Behind a hatch in the robot's frame, the wiring of two motors is plugged together. Design the piece that holds the four panel plugs, so that a fitter can pull a motor's plug with one hand.

It sits on the flat top of a cable clamp, 49 × 20 mm, and shares the clamp's two M5 screws, 38 mm apart. The hatch is 78 mm wide; from the middle of the clamp it reaches 40 mm to one side and 38 mm to the other. The hatch cover is 45 mm above the clamp's top. Each motor has a power plug, which snaps into a window of 14.2 × 10 mm, and a resolver plug, window 16.3 × 7.3 mm. Each motor's pair stays on its own side. Count on 60 N when a plug is pulled. Dry, some lint. 800 a year.

Four windows in one row fill the width: 2 × 14.2 + 2 × 16.3 = 61 mm, plus webs of just under 3 mm between them and at the ends. That makes the bracket 75 mm wide, which passes the hatch with 0.5 mm on the tight side.

It is an angle of 1.9 mm DC01, laser cut, bent once and zinc plated. Laser cutting needs no tool and holds the snap windows. The foot is 24 mm deep, with two 5.5 mm holes for the clamp's own screws, so it adds no fasteners. The upright leg is 26 mm high and leaves 19 mm under the hatch cover.

The windows are centred 17 mm up, clear of the bend. A pull of 60 N there bends the leg with 60 × 15 = 900 N mm; over 75 × 1.9² / 6 = 45 mm³ that is 20 MPa, and it is about 26 MPa in the webs between the windows. The power plugs lie inside and the resolver plugs outside, one pair to each half.

The model, in CadQuery:

```python
"""Frame plug bracket."""

import cadquery as cq

CLEAR = {5: 5.5}
PLUG = {"Mini-Fit 2x3": (14.2, 10), "Micro-Fit 2x5": (16.3, 7.3)}  # socket mouths

SHEET = 1.9
BEND_RADIUS = 2.5
TRUNK_CLAMP_SPAN = 38

FRAME_PLUGS = [("Mini-Fit 2x3", 8.5, 17), ("Micro-Fit 2x5", 26.5, 17)]
FRAME_BRACKET_FRONT = 16
WIDTH, BACK, HEIGHT = 75, -8, 26

bend = FRAME_BRACKET_FRONT - BEND_RADIUS - SHEET
hinge = BEND_RADIUS + SHEET

# An angle whose upright leg has a window for each panel plug
piece = (
    cq.Workplane("YZ")
    .moveTo(BACK, 0)
    .lineTo(bend, 0)
    .tangentArcPoint((FRAME_BRACKET_FRONT, hinge), relative=False)
    .lineTo(FRAME_BRACKET_FRONT, HEIGHT)
    .lineTo(FRAME_BRACKET_FRONT - SHEET, HEIGHT)
    .lineTo(FRAME_BRACKET_FRONT - SHEET, hinge)
    .tangentArcPoint((bend, SHEET), relative=False)
    .lineTo(BACK, SHEET)
    .close()
    .extrude(WIDTH / 2, both=True)
    .edges("(|Z and <Y) or (|Y and >Z)")
    .fillet(3)
)

holes = (
    cq.Workplane("XY")
    .rarray(TRUNK_CLAMP_SPAN, 1, 2, 1)
    .circle(CLEAR[5] / 2)
    .extrude(SHEET)
)
piece = piece.cut(holes)

for kind, x, h in FRAME_PLUGS:
    windows = (
        cq.Workplane("XZ", origin=(0, FRAME_BRACKET_FRONT, 0))
        .pushPoints([(-x, h), (x, h)])
        .rect(*PLUG[kind])
        .extrude(SHEET)
        .edges("|Y")
        .fillet(0.4)
    )
    piece = piece.cut(windows)

result = piece
```
